A small servo motor drives a robot's wrist by toothed belt. It hangs through a window in a cast housing, and this part holds it there. The part must let the motor slide 14 mm toward the driven pulley, to lay the belt on, and 2 mm the other way, to take up stretch.

Datum: motor axis in running position, on the housing's seat; x points to the driven pulley.
- Window: x = −46 to 58, 86 wide.
- Housing threads: M6 at (76, 0) and (76, ±37).
- Motor: 70 mm spigot, 3 high, four M6 screws on a 90 circle at 45°, put in from the motor's side.
- Tensioner: an eccentric disc, 34 across with 8 throw, turning about x = 113; it pushes the part away.
- Room in all positions: x = −52 to 106, 95 wide, with corners of radius 11.

The belt pulls with 350 N. Dry, indoors; 150 a year.

The part has to seat a motor, slide and clamp. A flat steel plate does all three: 8 mm S235, laser-cut and zinc-plated. The 70 H7 bore and the motor's M6 threads are made in one set-up, so the motor sits true. The 8 mm gives those threads eight turns.

The plate is 138 x 92 and reaches from x = −48 to 90. It overlaps the window by 3 mm on each long side and stays within the room at both ends of its travel.

Three slots, 6.6 wide, give 16 mm of movement. Their middles lie at x = 70 and not 76, because 14 of the 16 mm are toward the driven pulley.

The straight edge at x = 90 meets the eccentric. At full throw the disc reaches x = 88, which gives the 2 mm of take-up.

Once set, the screws hold by friction. Three M6 at about 8 kN and 0.15 hold 3.6 kN, ten times the belt's pull.

CAD program (CadQuery, mm):

```python
"""Motor plate."""

import cadquery as cq

LEAD = 0.8  # lead-in of pilots and seats
CUTTER_R = 11  # corners of milled pads
M6_CLEAR = 6.6

# the 80 servo flange
FRAME_80_PILOT, FRAME_80_CIRCLE, FRAME_80_M = 70, 90, 6
SLIDE_T, SLIDE_SIZE, SLIDE_AT, SLIDE_SLACK, SLIDE_TAKE_UP = 8, (138, 92), 21, 14, 2
SLIDE_SCREWS = [(76, 0), (76, 37), (76, -37)]
SLIDE_TRAVEL, SLIDE_MIDDLE = SLIDE_SLACK + SLIDE_TAKE_UP, (SLIDE_SLACK - SLIDE_TAKE_UP) / 2

plate = (
    cq.Workplane("XY", origin=(SLIDE_AT, 0, 0))
    .box(*SLIDE_SIZE, SLIDE_T, centered=(True, True, False))
    .edges("|Z")
    .fillet(CUTTER_R + 2)
)

# pilot of motor 5
plate = (
    plate.faces(">Z")
    .workplane(origin=(0, 0, SLIDE_T))
    .hole(FRAME_80_PILOT)
    .faces("<Z")
    .edges(cq.selectors.RadiusNthSelector(-1))
    .chamfer(LEAD)
)

# screws of motor 5
plate = (
    plate.faces(">Z")
    .workplane(origin=(0, 0, SLIDE_T))
    .polarArray(FRAME_80_CIRCLE / 2, 45, 360, 4)
    .hole(FRAME_80_M)
)

slots = (
    cq.Workplane("XY")
    .pushPoints([(x - SLIDE_MIDDLE, y) for x, y in SLIDE_SCREWS])
    .slot2D(SLIDE_TRAVEL + M6_CLEAR, M6_CLEAR)
    .extrude(SLIDE_T)
)

result = plate.cut(slots)
```
